- Upper deck of a cargo multirotor's hub: it ties six arm roots together and carries the electronics.
- Datum: hub centre, arms every 60° from +x, nose toward -y.
- Each arm root has a flat top with M5 threads 214, 247, 280 and 313 mm out, 23 mm either side of the arm's line. Six M4 posts stand 205 mm out, midway between arms.
- Per arm, two plugs of 25 x 12 mm go in from above, 96 mm out and 14 mm either side of the line; their leads run outward.
- Two rubber-lined cable ways, 40 x 22 mm, at y = ±65.
- M3 fixings from above: circuit board (±45, ±45); sensor deck (±40, -165 and -215); two antennas (±274, 0); four modules, screws 58 mm apart square to the radius, centred at (0, ±100) and (±88, -51).
- Load: 6.4 kN push in the plate's plane from each arm.
- The cover leaves 260 mm of radius between arms and 330 along them.
- 80 a year.

The load lies in the plane of the plate, so a flat sheet does the job with no ribs or bends. I laser-cut it from 3 mm 7075. Where the arm narrows, 247 mm out, the section is about 92 mm wide less two 5.5 mm holes, or 240 mm². Even the full 6.4 kN gives only 27 MPa there.

A thin sheet that is pushed can also buckle. Midway between arms, the band outside the windows, 166 to 236 mm out, can carry the 6.4 kN alone, at just under 60 MPa with its bending. Arm screws and posts hold it every 88 mm, and a pinned strip of 70 x 3 mm and that length buckles at about 14 kN, over twice the push. The wide middle is less sure: even without its windows it would bow at 3.9 kN an arm if its rim were free to tilt, and at 13.6 kN if the rim were clamped all round. The plate holds without it, but the boards sit there, so the first hub must be loaded to 6.4 kN an arm and its middle gauged before more are cut.

Threads set the thickness as much as strength does: 3 mm gives an M3 screw six turns, so boards, modules and antennas screw straight in without nuts below. Those holes are tapped after cutting.

The outline is a six-pointed star that reaches 321 mm along the arms and about 236 mm between them, clear of the cover. Each arm has a window of 90 x 42 mm. The plug pair is 40 mm wide, so it passes with 1 mm a side, and the long outer end leaves room for the leads to bend down. Its corners have a 6 mm radius. The plate is painted.

CAD program (CadQuery, mm):

```python
"""Top plate."""

from math import cos, hypot, radians, sin
import cadquery as cq

ARM_ANGLES = [0, 60, 120, 180, 240, 300]
CLEAR = {3: 3.4, 4: 4.5, 5: 5.5, 6: 6.6, 8: 8.5}
ROOT_R = 321
ROOT_SCREW_X = (-8, -41, -74, -107)
ROOT_SCREW_Y = 23
TOP_PLATE_T = 3
PLATE_WAIST, PLATE_TIP = (246, 46, 20), (ROOT_R, 32, 3)
WINDOW_R, WINDOW = 121, (90, 42)  # the controllers' plugs go in through these
POST_R = 205
LEAD_SLOT = (40, 22)
LEAD_SLOT_Y = 65
ANTENNA_R = 274
BOARD_HOLE = 45
DECK_Y = -190
DECK_SCREW = (40, 25)
MODULE_EAR = 29
MODULE_AT = {"Power manager": (0, 100, 0), "RTK receiver": (0, -100, 0), "Radio": (-88, -51, 120), "Avionics supply": (88, -51, 60)}


def turn(x, y, angle):
    a = radians(angle)
    return x * cos(a) - y * sin(a), x * sin(a) + y * cos(a)


def four(x, y):
    return [(x, y), (-x, y), (-x, -y), (x, -y)]


def star(*corners):
    """The six-pointed outline whose arm along x has these corners (r, half width, radius), tip last."""
    arm = [(r, -t) for r, t, _ in corners] + [(r, t) for r, t, _ in corners[::-1]]
    return [turn(r, t, angle) for angle in ARM_ANGLES for r, t in arm]


def pairs(places, y):
    return [(x, s * y) for x in places for s in (-1, 1)]


ROOT_SCREWS = pairs(ROOT_SCREW_X, ROOT_SCREW_Y)
FRAME_SCREWS = [turn(ROOT_R + x, y, angle) for angle in ARM_ANGLES for x, y in ROOT_SCREWS]
SIDES = [angle + 30 for angle in ARM_ANGLES]
POSTS = [turn(POST_R, 0, angle) for angle in SIDES]
BOARD_SCREWS = four(BOARD_HOLE, BOARD_HOLE)
DAMPERS = [(x, DECK_Y + y) for x, y in four(*DECK_SCREW)]
MODULE_SCREWS = [(x + turn(s, 0, angle)[0], y + turn(s, 0, angle)[1]) for x, y, angle in MODULE_AT.values() for s in (-MODULE_EAR, MODULE_EAR)]
ANTENNAS = [(ANTENNA_R, 0), (-ANTENNA_R, 0)]
LEAD_SLOTS = pairs([0], LEAD_SLOT_Y)


def make_top_plate():
    plate = (
        cq.Workplane("XY")
        .polyline(star(PLATE_WAIST, PLATE_TIP))
        .close()
        .extrude(TOP_PLATE_T)
    )
    # the waist corners lie inside ROOT_R, the tip corners just outside it
    plate = (
        plate.edges("|Z")
        .filter(lambda e: hypot(e.Center().x, e.Center().y) < ROOT_R)
        .fillet(PLATE_WAIST[2])
    )
    plate = (
        plate.edges("|Z")
        .filter(lambda e: hypot(e.Center().x, e.Center().y) > ROOT_R)
        .fillet(PLATE_TIP[2])
    )

    window = (
        cq.Workplane("XY")
        .box(*WINDOW, 4 * TOP_PLATE_T)
        .edges("|Z")
        .fillet(6)
        .translate((WINDOW_R, 0, 0))
    )
    for angle in ARM_ANGLES:
        plate = plate.cut(window.rotate((0, 0, 0), (0, 0, 1), angle))

    return (
        plate.pushPoints(LEAD_SLOTS)
        .slot2D(*LEAD_SLOT)
        .cutThruAll()
        .pushPoints(FRAME_SCREWS)
        .circle(CLEAR[5] / 2)
        .cutThruAll()
        .pushPoints(POSTS)
        .circle(CLEAR[4] / 2)
        .cutThruAll()
        .pushPoints(BOARD_SCREWS + DAMPERS + MODULE_SCREWS + ANTENNAS)
        .circle(3 / 2)
        .cutThruAll()
    )


result = make_top_plate()
```
